Design a terminal that takes 400 A from a busbar, held by an M6 screw at 5 Nm on a module's long centre line, 30 to 31 mm above the heat sink, and splits it between copper tracks on two ceramic substrates. With heights from the sink and distances out from that line, the tracks lie at 4.23 mm, at least 15.2 mm wide along the module and free from 1.5 to 8.5 mm out; bond wires beyond them rise to 7.4 mm, and there is room to 19 mm out; a nut carrier 15 mm wide, 16.5 to 28.5 mm high, later slides through along the line, and a plastic sleeve 14.5 to 28 mm high and at most 23 mm wide ties the terminal to the housing. Busbars pull 100 N in any direction, which the brittle ceramic should hardly feel; the terminals stand 28 mm apart with at least 11 mm of air between them, in damp air, and we need 150,000 a year.

The nut carrier arrives last, so the terminal is a finished bridge that it can slide under. A progressive die forms it from one 1.2 mm strip of ETP copper, which is then nickel plated against damp.

The strip is 13.5 mm wide, which leaves 14.5 mm of air at 28 mm pitch. Its two legs carry 400 / (2 x 13.5 x 1.2) = 12 A/mm². They stand 17.2 mm apart inside, so 1.1 mm remains on each side of the carrier for the sleeve's plastic and some play.

At 18 mm height each leg turns outward within the sleeve, which grips this bend and passes busbar forces to the housing. Beyond it the leg runs out to 17.6 mm from the centre line and back in, 2 mm above the bond wires. This loop flexes, where a straight leg would push directly on the ceramic. An estimated 13 N of a 100 N pull reaches each foot, still to be tested.

The feet turn outward and give 3.3 x 13.5 mm of flat to solder, ending 1 mm short of the bond wires' area.

CAD program (CadQuery, mm):

```python
"""Power terminal. A bridge over the nut carrier, with a foot on each substrate."""

import cadquery as cq

BASE_T = 3
TERMINAL_TOP, TERMINAL_L, TERMINAL_W, TERMINAL_T, TERMINAL_HOLE, BEND_R = 30.2, 13.5, 19.6, 1.2, 6.6, 1
HIP_Z, LOOP_Y, KNEE_Z, SHIN_Y, TOE_Y = 18, 17, 10, 2.6, 7.5  # springy loop and foot of each leg
TILE_T = 0.38
FOIL_T = 0.3
SOLDER_T = 0.25  # under each substrate; the terminals stand on top of it
TILE_Z = BASE_T + SOLDER_T + FOIL_T
TRACK_Z = TILE_Z + TILE_T
CHIP_Z = TRACK_Z + FOIL_T


def terminal_path():
    """The middle of the strip, as (y, z), from the screw hole to the tip of one foot."""
    top, leg, foot = TERMINAL_TOP - TERMINAL_T / 2, (TERMINAL_W - TERMINAL_T) / 2, CHIP_Z + TERMINAL_T / 2
    return [(0, top), (leg, top), (leg, HIP_Z), (LOOP_Y, HIP_Z), (LOOP_Y, KNEE_Z), (SHIN_Y, KNEE_Z), (SHIN_Y, foot), (TOE_Y, foot)]


half = terminal_path()[1:]
points = [cq.Vector(0, y, z) for y, z in [(-y, z) for y, z in reversed(half)] + half]
middle = cq.Wire.makePolygon(points).fillet(BEND_R + TERMINAL_T / 2)

terminal = (
    cq.Workplane("XZ", origin=points[0].toTuple())
    .rect(TERMINAL_L, TERMINAL_T)
    .sweep(middle, transition="transformed")
    .faces(">Z")
    .workplane(origin=(0, 0, TERMINAL_TOP))
    .hole(TERMINAL_HOLE, 2 * TERMINAL_T)
)

result = terminal
```
